Lid plate of an oil-filled transformer tank; 60 a year. Positions are x right, y back, from the tank's middle.

- Tank outside: x ±900, y ±550 mm; a pocket reaches x 1,280, y ±210. The rim stands 72 mm out, with M12 bolts 46 mm out, 85 to 95 mm apart.
- On top: a terminal frame, window 1,150 × 284 mm at y −328; three hatch pads, bore 200 mm, at x −540, 0, 540, y 400; a selector pad, bore 292 mm, at x 1,050, y 0.
- The selector's cylinder, 260 mm over its studs, enters from above. Its 288 mm ring rests on the lid.
- Passing through: a 33.7 mm pipe at (−830, 0); 25 mm wells at (803, −450) and (−735, 490).
- Below: ribs 25.4 mm thick along y −145 and 205, and across x ±657. They carry the core in the lift.
- 55 kPa from below; oil to 85 °C.

Most of this plate's work is to put openings in the right places and stay flat between ribs.

- **Plate.** 9.53 mm mild steel. The widest plain bay runs 378 mm from the rear rib to the bolts. As a clamped strip it sees 0.055 × 378²/(2 × 9.53²) = 43 MPa.
- **One laser cut.** Outline, window, hatches and all 80 bolt holes come from the same cut, so they stay true to each other without a drilling jig. The seal faces of the fittings lie on the welded pads and frame, so the plate itself needs no machining.
- **Bolts.** 55 kPa on the 2.45 m² inside the bolts lifts the lid with 135 kN, or 1.7 kN a bolt.
- **Selector hole.** 274 mm passes the cylinder's studs with 7 mm to spare all round. It leaves a ledge 7 mm wide under the 288 mm ring, from which the cylinder hangs.
- **Pipe and well holes.** The wells' holes are 0.2 mm over size, for welding. That suits turned wells, but stock pipe may run 0.5 mm over its 33.7 mm, and would then be 0.3 mm too thick for a hole with so little play. The pipe's hole is therefore 34.5 mm, which passes the thickest pipe with 0.3 mm to spare.

The lid is painted after welding.

CAD program (CadQuery, mm):

```python
"""Tank cover."""

import math
import cadquery as cq

T10 = 9.53
WELD_PLAY = 0.2  # a turned well in the hole that it is welded into
PIPE_PLAY = 0.8  # the same for stock pipe, which may run 0.5 over size
CLEAR = {3: 3.4, 4: 4.5, 5: 5.5, 6: 6.6, 8: 9, 10: 11, 12: 13.5, 16: 18, 20: 22}
DN25 = (33.7, 3.2)
TANK_L = 1800
TANK_W = 1100
RIM_W, RIM_BOLT_OUT, RIM_PITCH = 72, 46, 86
POCKET_L = 380
POCKET_W = 420
RISER_PIPE_X = -830
BAR_Y = -328
FRAME_WINDOW = (1150, 284)
WELL_AT = [(803, -450), (-735, 490)]
WELL_D = 25
HATCH_XS = (-540, 540, 0)
HATCH_Y = 400
HATCH_BORE = 200
TAP_X = 1050
TAP_HOLE = 274


def spaced_round(points, pitch):
    """Even places round a closed outline, with one at each corner."""
    places = []
    for a, b in zip(points, points[1:] + points[:1]):
        count = round(math.dist(a, b) / pitch)
        places += [(a[0] + (b[0] - a[0]) * k / count, a[1] + (b[1] - a[1]) * k / count) for k in range(count)]
    return places


def tank_plan(out):
    """Corners of tank and pocket, seen from above, so far outside the walls."""
    x, y, end, side = TANK_L / 2 + out, TANK_W / 2 + out, TANK_L / 2 + POCKET_L + out, POCKET_W / 2 + out
    return [(-x, -y), (x, -y), (x, -side), (end, -side), (end, side), (x, side), (x, y), (-x, y)]


RIM_HOLES = spaced_round(tank_plan(RIM_BOLT_OUT), RIM_PITCH)

window = (
    cq.Workplane("XY")
    .center(0, BAR_Y)
    .rect(*FRAME_WINDOW)
    .extrude(T10)
    .edges("|Z")
    .fillet(12)
)

result = (
    cq.Workplane("XY")
    .polyline(tank_plan(RIM_W))
    .close()
    .extrude(T10)
    .edges("|Z")
    .fillet(6)
    .cut(window)
    .faces(">Z")
    .workplane(origin=(0, 0, T10))
    .pushPoints(RIM_HOLES)
    .hole(CLEAR[12])
    .pushPoints([(TAP_X, 0)])
    .hole(TAP_HOLE)
    .pushPoints([(x, HATCH_Y) for x in HATCH_XS])
    .hole(HATCH_BORE)
    .pushPoints(WELL_AT)
    .hole(WELL_D + WELD_PLAY)
    .pushPoints([(RISER_PIPE_X, 0)])
    .hole(DN25[0] + PIPE_PLAY)
)
```
